At each corner of a heavy instrument stand, this part passes the load from the frame down to a levelling foot. Above it, two 75 mm square rails meet at a mitred corner. Below it is a 75 mm square plate, 18 mm thick, that holds the foot's M16 stud. The rails' underside is 60 mm above the plate. The stud can rise up to 40 mm above the plate, on the centre line, and must not be blocked. An angle-section leg of 6 mm thickness wraps the two outer sides, flush with the rails' outer faces. The load is 7.1 kN downward, and 160 are needed a year.

The stud needs a clear space in the middle, so the post is a tube and not a solid block. A 75 mm square section lines up with the rails above and the plate below, and its outer faces lie against the leg, so plain welds join it to all four neighbours.

It is sawn square to 60 mm from S235 tube with a 6 mm wall. The inside is 63 mm square, far more than the 16 mm stud needs, and 20 mm stays free above the stud when it is fully in. The metal section is about 1,560 mm², so 7.1 kN gives under 5 MPa. The wall is thicker than the load asks for, and gives the welder an easy edge.

The part in OpenSCAD (millimetres):

```openscad
// Foot post.

$fn = 96;

RAIL = 75;
HEAVY_WALL = 6;
LOWER_Z = 118;
FOOT_PLATE_Z = 40;
FOOT_PLATE_T = 18;
POST_L = LOWER_Z - FOOT_PLATE_Z - FOOT_PLATE_T;
w = RAIL;
h = RAIL;
wall = HEAVY_WALL;
length = POST_L;

module rounded_rectangle(x, y, r) {
    offset(r = r)
        square([x - 2 * r, y - 2 * r], center = true);
}

module tube() {
    linear_extrude(height = length, center = true)
        difference() {
            rounded_rectangle(w, h, 2 * wall);
            rounded_rectangle(w - 2 * wall, h - 2 * wall, wall);
        }
}

tube();
```
